Nine small open cups stand in a spice box, and each has four identical walls. That makes 108,000 walls a year, so think about the work in each one.

A cup is 58 mm square outside. Its floor is a 58 × 58 × 3 mm plate on which the walls stand, and their top edges must come 22 mm above that plate, level with the box's rim. The cup has to hold at least 40 ml to the brim. The next cup is 1.5 mm away, so nothing may stick out.

The cook lifts a full cup, about 1 N, by pinching one wall. The wall touches food, and it gets wiped but never soaked.

At 108,000 a year, every extra cut counts. The wall is a plain rosewood strip, 5.5 × 22 mm, planed in long lengths and sawn at 45° against a stop. It has no groove or rebate, and all four walls of a cup are the same piece.

To hold 40 ml at 22 mm deep, the cup must be at least 42.7 mm wide inside, which would allow walls up to 7.6 mm. I take 5.5 mm: the inside is 47 mm square and holds 48.6 ml. That still gives a glue face 5.5 mm wide on the floor plate and 7.8 mm across each mitre, plenty for a 1 N lift by one wall.

The grain runs along the strip. The finish is a food-safe oil, which can be renewed after wiping.

CAD program (CadQuery, mm):

```python
"""Cup wall."""

import cadquery as cq

BASE_H = 32
LIP = 3  # wood of the box's sides below the box's floor
FLOOR_T = 4
CUP_SIZE = 58  # with room enough that a cup lifted by one wall can't wedge between its neighbours
CUP_WALL = 5.5
CUP_FLOOR_T = 3
CUP_WALL_H = BASE_H - LIP - FLOOR_T - CUP_FLOOR_T  # level with the rim
length = CUP_SIZE
thickness = CUP_WALL
height = CUP_WALL_H

strip = (
    cq.Workplane("XY")
    .polyline(
        [
            (-length / 2, 0),
            (length / 2, 0),
            (length / 2 - thickness, thickness),
            (-length / 2 + thickness, thickness),
        ]
    )
    .close()
    .extrude(height)
)

result = strip
```
